Sheet covers close the top of a vehicle's chassis. Between the left and right wheels they need a support along the centre line.

- Two cross members face each other 614.2 mm apart, with tops level with the underside of the covers. The support joins them.
- Two main beams, each 76.2 mm wide, cross below, with their tops 50.8 mm under the covers. They are 453.8 mm apart, face to face.
- Bundles of cable drop down on both sides, 46 mm from the centre line.
- With the deck off for service, a fitter may kneel on the cover: 1 kN at any place.
- It stays in place for the vehicle's life.
- Needed: 40 a year.

A 50.8 mm square tube fills the height between main beams and covers exactly, so it can be welded to both beams as well as to the cross members. The free span is then 454 mm instead of 614 mm. A fitter's 1 kN in the middle gives 113 N m, and with a 3.2 mm wall that is about 13 MPa.

The width is free up to the cables. At 50.8 mm the tube leaves about 20 mm to them on each side and gives the thin cover a broad seat.

It is S355, sawn square to 614.2 mm. It has no holes, because nothing is screwed to it.

CAD program (CadQuery, mm):

```python
"""Cover spine."""

import cadquery as cq

TUBE = 50.8
WALL = 3.2
BEARER_Y, END_BEARER_Y = 320, 985
w = TUBE
h = TUBE
length = END_BEARER_Y - BEARER_Y - TUBE
wall = WALL

bore = (
    cq.Workplane("XY")
    .box(length, w - 2 * wall, h - 2 * wall)
    .edges("|X")
    .fillet(wall)
)
tube = (
    cq.Workplane("XY")
    .box(length, w, h)
    .edges("|X")
    .fillet(2 * wall)
    .cut(bore)
)

result = tube
```
